- Four leads, each 1.6 across, leave a motor's side here. The piece protects them from the metal edge, closes the opening against dust and keeps a pull on them from the solder joints inside.
- Datum: the body's outer flat, at the face where the end cover meets the steel stack. Lengths run along the cover.
- Opening: a notch in the cover's 1.4 wall, 8.9 wide at the stack and narrowing to 8.6, with a round end at 9.2. The stack closes its open side.
- Behind the wall is a recess 13.5 wide and 6 long. Other parts begin 2.5 below the flat.
- Outside, up to 2.5 may stand proud.
- Fitted by sliding it down the leads, then into the notch with the stack.
- About 100 °C, dry air.
- 100,000 a year.

Rubber does all three jobs, and EPDM stands the heat. The neck is 9.3 wide in a notch of 8.6 to 8.9, so it is squeezed all the way and closes the opening. Outside, a plate 11.6 × 11 and 1.5 thick covers the notch and laps 1.2 onto the stack. Inside, ears 11.5 wide and 1 thick sit behind the wall. The groove between plate and ears is 1.5 for the 1.4 wall, and the ears end at the permitted 2.5.

The leads pass a curved slot only 1.3 wide, which grips their 1.6. Grip alone wouldn't hold a firm pull, so the neck has a cup underneath, 2.5 deep and widening from 5.2 to 6.4. Filled with adhesive, it ties leads and rubber together, and the ears pass the pull to the wall. The leads come out through a shallow round mouth.

The model, in build123d:

```python
"""Grommet. z = 0 is the flat of the frame, y runs to the rear from the stack's face."""

from build123d import *

LEAD_IN = 0.3
GROMMET_W, GROMMET_L, GROMMET_T, GROMMET_R, GROMMET_LAP = 11.6, 11, 1.5, 4.5, 1.2
GROMMET_AT = 5  # the leads leave so far behind the stack
MOUTH_D, MOUTH_DEPTH = 5.2, 0.4
NECK_W = 9.3
EAR_W = 11.5
EAR_T = 1
NECK_L, CUP_MOUTH, CUP_FLOOR = 1.5, 6.4, 5.2
GRIP_W = 1.3
LEAD_PLACES = [(1.75, -0.25), (0.82, 1.1), (-0.82, 1.1), (-1.75, -0.25)]  # the leads' centres in the curved slot: across, and toward the rear from GROMMET_AT
HANGING = (Align.CENTER, Align.CENTER, Align.MAX)


def lead_passage():
    """A curved slot that grips the four leads, over a cup for the adhesive that anchors them."""
    with BuildPart() as passage:
        with BuildSketch():
            with BuildLine() as row:
                ThreePointArc(LEAD_PLACES[0], LEAD_PLACES[1], LEAD_PLACES[-1])
            SlotArc(row.wire(), GRIP_W)
        extrude(amount=GROMMET_T - MOUTH_DEPTH)
        Cone(CUP_MOUTH / 2, CUP_FLOOR / 2, NECK_L + EAR_T, align=HANGING)
    return Pos(Y=GROMMET_AT) * passage.part


def lead_mouth():
    """The round hollow that the leads come out of."""
    with BuildPart() as mouth:
        with Locations((0, GROMMET_AT, GROMMET_T)):
            Cone(MOUTH_D / 2 - LEAD_IN, MOUTH_D / 2, MOUTH_DEPTH, align=HANGING)
    return mouth.part


with BuildPart() as grommet:
    with BuildSketch() as plate:
        with Locations((0, -GROMMET_LAP)):
            Rectangle(GROMMET_W, GROMMET_L, align=(Align.CENTER, Align.MIN))
        fillet(plate.vertices().group_by(Axis.Y)[-1], GROMMET_R)
        fillet(plate.vertices().group_by(Axis.Y)[0], 0.6)
    extrude(amount=GROMMET_T)
    fillet(grommet.edges().group_by(Axis.Z)[-1], 0.4)
    with BuildSketch():  # neck
        Rectangle(NECK_W, GROMMET_AT, align=(Align.CENTER, Align.MIN))
        with Locations((0, GROMMET_AT)):
            Circle(NECK_W / 2)
    extrude(amount=-NECK_L - EAR_T)
    with Locations((0, 0, -NECK_L)):  # ears behind the cover's wall
        Box(EAR_W, GROMMET_AT, EAR_T, align=(Align.CENTER, Align.MIN, Align.MAX))
    add([lead_passage(), lead_mouth()], mode=Mode.SUBTRACT)

result = grommet.part
```
